Three pressed-in studs in a circuit breaker's spring drive are each drawn onto their collar by a countersunk M10 screw from behind, and this part carries the screw's head across the stud's 30 mm hole. The stud ends 0.3 mm below the surface, and the head is 22.4 mm across with a 90° cone. The tightest place is a recess 42 mm in diameter and 6.35 mm deep in a swinging arm, with a fixed plate 2.1 mm behind it. The crank pin loads it most: 19.9 kN acts 26.9 mm from the face and tips the pin about the edge of its 46 mm collar, so the screw pulls with at most 19.9 x 26.9 / 23 = 23.3 kN. With three in each breaker, 900 are needed a year.

It has to bridge a 30 mm hole, take a countersunk head and stay flush, because the arm that carries one of the studs swings 2.1 mm from a fixed plate.

A thickness of 6.35 mm fills the recess exactly. The countersink, opened to 22.4 mm above an 11 mm bore, is 5.7 mm deep, so the whole head sinks in and a short cylindrical land remains below it.

The diameter is 40 mm, which leaves 1 mm a side in the recess and a 5 mm wide ring of contact round the stud's hole. That ring has 550 mm². Even if the pressed seat gave no help, the pressure would be 23,300 / 550 = 42 MPa, which S235 bears easily. Bending across the hole is harsher; there the washer relies on the pressed seat's share, which a test must prove.

I laser-cut the blanks from 6.35 mm plate, countersink them and zinc-plate them. One size serves all three studs.

CAD program (FreeCAD, mm):

```python
"""Stud washer."""

import FreeCAD as App
import Part
from FreeCAD import Vector

CLEAR = {4: 4.5, 5: 5.5, 6: 6.6, 8: 9, 10: 11, 12: 13.5, 16: 17.5, 20: 22, 24: 26}  # clearance holes
PLATE_T = 25.4
ARM_T = 31.75
STUD_WASHER = (CLEAR[10], 40, ARM_T - PLATE_T)
STUD_SINK = 22.4

bore, d, t = STUD_WASHER
sink_depth = (STUD_SINK - bore) / 2  # 90 degree countersink

washer = Part.makeCylinder(d / 2, t)
hole = Part.makeCylinder(bore / 2, t)
sink = Part.makeCone(bore / 2, STUD_SINK / 2, sink_depth, Vector(0, 0, t - sink_depth))

result = washer.cut(hole).cut(sink).removeSplitter()
Part.show(result)
```
